- Function: the outer wall of a drone motor's spinning bell. It carries the magnets and links them to the bell's cap.
- Datum: the motor's axis, heights from the arm's centre line.
- Magnets: a bonded set of 42 poles, 102.94 mm outside, from 41 to 61 mm. Neighbouring poles need a magnetic path behind them.
- Cap: an aluminium spigot of 103.06 mm diameter from 61.5 mm up to a shoulder at 64.5 mm. Vents break it into 18 lands, each about 7 mm wide.
- Below: the windings end at 37.5 mm and should be shielded from debris. The fixed deck is at 31 mm.
- Loads: 13 N m peak torque, and 4,320 rpm unloaded with 125 g of magnets.
- Rain, spray, dust.
- 8,000 pieces a year.

The magnetic path rules out aluminium and stainless 304, so the ring is mild steel S235, painted against rust. The bore is masked: a coat of 0.05 mm would fill the magnets' gap of 0.03 mm a side and spoil the press fit. What stays bare below the magnets, and above them between the cap's lands, is painted once cap and magnets are in. It is turned from tube. Bore and outside are cut in one chucking, which keeps them concentric and the bell in balance.

- Bore 103 mm: 0.06 mm over the magnets for adhesive, and 0.06 mm under the cap's spigot for a press fit with retaining compound. The press alone can't be trusted with the torque: cooling by 20 K takes 0.02 mm of it, and tolerances take more. 13 N m is 252 N at the spigot, or 0.9 MPa on lands that touch over 18 x 7 x 2.2 mm; retaining compounds bear over 10 MPa.
- Outside 107.5 mm, so the wall is 2.25 mm. Half a pole is 3.85 mm wide; at an assumed 0.9 T its flux puts about 1.5 T in the wall, near the useful limit of mild steel.
- Strength doesn't govern: at 4,320 rpm magnets and ring together cause about 9 MPa of hoop stress.
- It runs from 35 to 64.5 mm. The lower edge hangs past the windings and still clears the deck by 4 mm.
- A 0.4 mm chamfer at the top of the bore starts the spigot.

The part in FreeCAD (millimetres):

```python
"""Rotor ring."""

import FreeCAD as App
import Part
from FreeCAD import Vector

RING_D = 107.5
RING_BORE = 103
RING_Z = 35
RING_TOP = 64.5

ring = Part.makeCylinder(RING_D / 2, RING_TOP - RING_Z, Vector(0, 0, RING_Z))
ring = ring.cut(Part.makeCylinder(RING_BORE / 2, RING_TOP - RING_Z, Vector(0, 0, RING_Z)))
ring = ring.cut(Part.makeCone(RING_BORE / 2, RING_BORE / 2 + 0.4, 0.4, Vector(0, 0, RING_TOP - 0.4)))

result = ring.removeSplitter()
Part.show(result)
```
